Design the holder for a hydraulic shock absorber that ends the travel of a slide. The absorber is a threaded barrel, M12x1 and 52 mm long, with a lock nut 6 mm thick and 18 mm across flats.

Take the barrel's nose as zero, with distances running back from it. The barrel lies parallel to a flat mounting face, its axis 18 mm above it. The face has two M5 threads in line under the axis, at 30 and 43 mm. The nose is also the positive stop, so its place must be adjustable and then stay put.

Worst case, the slide's 0.8 J and a drive that still pushes with 98 N are taken over 10 mm: about 180 N on the nose, straight back. The room is dry and clean. Four per machine makes 240 a year.

The push acts 18 mm above the face and tips the holder backward, so the foot runs back from the boss, where it can bear. Across the first screw hole the bending is at most 180 × 18 / (12.5 × 6² / 6) = 43 MPa, low for 6061-T6.

The foot has to fit beneath the barrel, whose underside is 12 mm above the face. A 6 mm foot and 5 mm socket heads leave 1 mm. The block is therefore screwed down first and the absorber turned in afterwards.

The boss starts 9 mm behind the nose, which leaves room for the lock nut in front of it. It gives 14 mm of M12x1 thread, and its 18 mm width leaves 3 mm beside the thread.

The profile is one L-shaped outline of constant width, milled from a block and anodised. The long thread is made in a jig.

CAD program (OpenSCAD, mm):

```openscad
// Shock block.

$fn = 96;

SHOCK_M = 12;
SHOCK_OUT = 18;
// behind the shock absorber's nose
SHOCK_BLOCK_W = 18;
SHOCK_BOSS = [9, 23];     // front, rear
SHOCK_FOOT = [49, 6];     // end, height
SHOCK_SCREWS = [30, 43];
CLEAR = 5.5;              // M5
eps = 0.01;

module shock_block_screws() {
    for (x = SHOCK_SCREWS)
        translate([-x, 0, -eps])
            cylinder(d = CLEAR, h = SHOCK_FOOT[1] + 2 * eps);
}

module shock_thread() {
    translate([-SHOCK_BOSS[0] + eps, 0, SHOCK_OUT])
        rotate([0, -90, 0])
            cylinder(d = SHOCK_M, h = SHOCK_BOSS[1] - SHOCK_BOSS[0] + 2 * eps);
}

module shock_block() {
    front = SHOCK_BOSS[0];
    rear = SHOCK_BOSS[1];
    end = SHOCK_FOOT[0];
    foot = SHOCK_FOOT[1];
    top = SHOCK_OUT + SHOCK_BLOCK_W / 2;

    difference() {
        rotate([90, 0, 0])
            linear_extrude(height = SHOCK_BLOCK_W, center = true)
                polygon([[-end, 0], [-front, 0], [-front, top], [-rear, top], [-rear, foot], [-end, foot]]);
        shock_block_screws();
        shock_thread();
    }
}

shock_block();
```
